This part backs twelve nested moving electrodes in a vacuum capacitor, closes the lower end of the bellows and passes on 100 A rms. Heights are from its underside, which is brazed to the floor of the outermost electrode, 78.6 mm across. A 17.97 mm bronze tube runs through it and ends at 41.5 mm. The bellows' neck, 29.93 mm inside and 2.5 mm long, is brazed on from 2 mm up. Above hangs a cooled copper support, 29.2 mm outside, with a 24 mm bore that ends in a ledge. With the electrodes fully raised, its lower end is at 5.5 mm and the ledge at 42.5 mm; with them lowered, both are 21 mm higher. The electrodes' heat must reach this support without contact. Up to 168 N presses down. We build 2,000 a year.

Current and heat both pass through, so I choose oxygen-free copper. It is turned, with spigot, sleeve and bore in one chucking.

The disc is 58 mm across and 2 mm thick. On it a 29.87 mm spigot, 2.5 mm high, takes the bellows' neck with 0.06 mm for filler. Its top is at 4.5 mm and clears the support by 1 mm at full stroke.

No solid path leads the heat straight to the cooled support, so a sleeve reaches up into its bore. At 23.5 mm it leaves 0.25 mm of air a side, thin enough for heat to cross and wide enough not to touch. It ends level with the tube at 41.5 mm, 1 mm under the ledge when raised. Lowered, 15 mm still overlaps, which passes only about 0.13 W/K; that is the hottest position.

The 18 mm bore runs the full height, which gives the tube a long brazed joint.

CAD program (OpenSCAD, mm):

```openscad
// Support plate. Backs the moving cups and takes the bellows' lower neck. Its sleeve leads their heat into the bearing support.

$fn = 96;

BRAZE_GAP = 0.06;  // off the diameter of each brazed spigot
EDGE = 0.3;  // broken edges
CAN_H = 65;
BASE_RIM = 3;
SHOULDER_H = 6;
RING_H = 4;
RING_SEAT = 0.5;
INSULATOR_H = 31;
FLANGE_H = 8.5;
ELECTRODES = 25;
ELECTRODE_BORE = 41;
STRIP = 0.4;
CUP_ROUND = 1.2;
GAP = 0.4;  // 5 kV gives 12.5 kV/mm, or 20 if play and roundness take 0.15
TIP_GAP = 1.2;
OVERLAP = 19;  // 101 pF a mm
STROKE = 21;
BOSS_D = 44;  // takes the base's terminal holes and centres the cups round it
BOSS_H = 10.5;
PLATE_D = 58;
PLATE_H = 2;
BELLOWS_BORE = 30;
BELLOWS_COPPER = 0.035;  // plated inside and out: two skin depths at 13.56 MHz, 2.5 milliohms
CUFF_H = 2.5;
GUIDE_D = 18;
SLEEVE_PLAY = 0.25;  // a side, round the support plate's sleeve: heat crosses it, and air passes along it
HEAD_H = 5;
HEAD_SEAT = 4;
SUPPORT_BORE = 24;
LEDGE_H = 2;
BEARING_DEPTH = 18;
SHOULDER_Z = BASE_RIM + CAN_H;
RING_Z = SHOULDER_Z + SHOULDER_H;
INSULATOR_Z = RING_Z + RING_H;
FLANGE_Z = INSULATOR_Z + INSULATOR_H + RING_H - RING_SEAT;
TOP_Z = FLANGE_Z + FLANGE_H;
BEARING_Z = TOP_Z - BEARING_DEPTH;
FIXED = [for (k = [0:2:ELECTRODES - 1]) k];
MOVING = [for (k = [1:2:ELECTRODES - 1]) k];
BORES = [for (k = [0:ELECTRODES - 1]) ELECTRODE_BORE + 2 * (STRIP + GAP) * k];
ON_BOSS = [for (k = FIXED) if (BORES[k] - 4 * CUP_ROUND <= BOSS_D) k];
MOVING_RIM_Z = BOSS_H + (len(ON_BOSS) - 1) * STRIP + TIP_GAP;
FIXED_RIM_Z = MOVING_RIM_Z + OVERLAP;
TUBE_Z = FIXED_RIM_Z + TIP_GAP;
PLATE_Z = TUBE_Z + len(MOVING) * STRIP;
CUFF_D = BELLOWS_BORE - 2 * BELLOWS_COPPER - BRAZE_GAP;
LEAD_Z = BEARING_Z - LEDGE_H - STROKE - HEAD_H;
TUBE_H = LEAD_Z + HEAD_SEAT - TUBE_Z;
SLEEVE_D = SUPPORT_BORE - 2 * SLEEVE_PLAY;
SLEEVE_H = TUBE_Z + TUBE_H - PLATE_Z;

module plate() {
    rotate_extrude()
        polygon([
            // plate
            [GUIDE_D / 2 + EDGE, 0],
            [PLATE_D / 2, 0],
            [PLATE_D / 2, PLATE_H - EDGE],
            [PLATE_D / 2 - EDGE, PLATE_H],
            // cuff
            [CUFF_D / 2, PLATE_H],
            [CUFF_D / 2, PLATE_H + CUFF_H - EDGE],
            [CUFF_D / 2 - EDGE, PLATE_H + CUFF_H],
            // sleeve
            [SLEEVE_D / 2, PLATE_H + CUFF_H],
            [SLEEVE_D / 2, SLEEVE_H - EDGE],
            [SLEEVE_D / 2 - EDGE, SLEEVE_H],
            // guide bore
            [GUIDE_D / 2, SLEEVE_H],
            [GUIDE_D / 2, EDGE]
        ]);
}

plate();
```
